The lower skin of a tissue processor's right-hand door hides the reagent cans, swings 117 degrees and is pulled open by its upper edge against a 20 N magnet. Measured from its hinge-side edge, its front face and the floor, it carries a 13 mm pivot bush 8 mm in and 11 mm back, standing at 69 mm; an M19 lock 195 mm in at 620 mm; and a 4 mm locking rod that passes down through its foot 209 mm in and 11 mm back. A second 4 mm rod runs up from the lock, behind both skins, 181 mm in and 11 mm back. The neighbouring door begins at 247 mm, the lock's tongue sweeps towards it 18 mm behind the front face, and the upper skin's edge curves from 723 mm high at the hinge side through 731 mm at 120 mm in to 757 mm at the free side; a frame behind both skins leaves finger room from 40 to 216 mm in, below 738 mm. Build 400 a year.

A thin door skin needs folded edges to stay flat, and these must leave room for the lock and the pivot. The door is laser-cut and folded from 1.5 mm DC01, 244 mm wide, which leaves a 3 mm gap to its neighbour.

The flanges end 17 mm behind the front face, so the tongue passes 1 mm behind them. The foot flange stops 17 mm short of the hinge-side edge. The bush reaches 14.5 mm in, so it stands clear and can be welded to the side flange.

The top edge follows the upper skin's curve 3 mm below it. A bite of 55 mm radius, about 27 mm deep, is cut into this edge over the frame's finger room. It serves as the pull, so no handle has to be bought or stand out from the front. The upper rod crosses behind it and leaves about 66 mm of its width for fingers on the hinge side. The square edges of laser-cut sheet can cut fingers, so both edges of the bite are rounded to 0.5 mm radius, which leaves 0.5 mm of the sheet's thickness flat between them. This is done on the flat blank, before it is folded.

The lock sits in a 19.2 mm hole. A 4.6 mm hole in the foot flange guides the 4 mm rod, with enough play for it to lean slightly as the lock turns.

CAD program (CadQuery, mm):

```python
"""Right door, placed as in the machine.

x runs backwards, with the door's front face at -297; the hinge-side edge is at y = -350; z is the height above the floor.
"""

from math import cos, radians

import cadquery as cq

THIN = 1.5
FRONT = -275
SIDE = 350
LINER = 333
BASE = 66
DOOR_X = -297
DOOR_DEEP = 17
DOOR_FOOT = BASE + 3
DOOR_TOP = 760
SEAM_Y = -104.5
PULL_D, RIGHT_PULL = 110, (-195, 762)
PULL_ROUND = 0.5  # on both edges of the pull, to spare the fingers
PIVOT_X = -286
LOCK = (-155, 620)
LOCK_ARM = 20
LOCK_TURN = 90
ROD_D = 4
ROD_PIN_Y = LOCK[0] + LOCK_ARM * cos(radians(LOCK_TURN / 2))


def block(x0, x1, y0, y1, z0, z1):
    return cq.Workplane("XY", origin=(x0, y0, z0)).box(x1 - x0, y1 - y0, z1 - z0, centered=False)


y0, y1 = -SIDE, SEAM_Y - 1.5
x0, x1 = DOOR_X, DOOR_X + DOOR_DEEP

# Skin with side flanges
skin = (
    block(x0, x1, y0, y1, DOOR_FOOT + 3, DOOR_TOP)
    .edges("|Z and <X")
    .fillet(2 * THIN)
    .cut(
        block(x0 + THIN, x1, y0 + THIN, y1 - THIN, DOOR_FOOT + 3, DOOR_TOP)
        .edges("|Z and <X")
        .fillet(THIN)
    )
)

# End flange at the foot
foot = (
    block(x0, x1, -LINER, y1 - 3, DOOR_FOOT, DOOR_TOP)
    .edges("|Y and <X and <Z")
    .fillet(2 * THIN)
    .cut(
        block(x0 + THIN, x1, -LINER, y1 - 3, DOOR_FOOT + THIN, DOOR_TOP)
        .edges("|Y and <X and <Z")
        .fillet(THIN)
    )
)

# The top end follows the wave
wave = (
    cq.Workplane("YZ", origin=(DOOR_X, 0, -3))
    .moveTo(SEAM_Y, 757)
    .lineTo(SEAM_Y - 4.5, 757)
    .threePointArc((-230, 731), (3 - SIDE, 723))
    .lineTo(-SIDE, 723)
    .lineTo(-SIDE, DOOR_TOP + 9)
    .lineTo(SEAM_Y, DOOR_TOP + 9)
    .close()
    .extrude(DOOR_DEEP)
)

pull_hole = cq.Workplane("YZ", origin=(DOOR_X, 0, 0)).center(*RIGHT_PULL).circle(PULL_D / 2).extrude(FRONT - DOOR_X)
lock_hole = cq.Workplane("YZ", origin=(DOOR_X, 0, 0)).center(*LOCK).circle(19.2 / 2).extrude(FRONT - DOOR_X)
rod_hole = cq.Workplane("XY", origin=(PIVOT_X, ROD_PIN_Y, DOOR_FOOT)).circle((ROD_D + 0.6) / 2).extrude(THIN)

# The pull's edges are the largest arcs until the wave is cut, so they are rounded first
result = (
    skin.union(foot)
    .cut(pull_hole)
    .edges(cq.selectors.RadiusNthSelector(-1))
    .fillet(PULL_ROUND)
    .cut(wave)
    .cut(lock_hole)
    .cut(rod_hole)
)
```
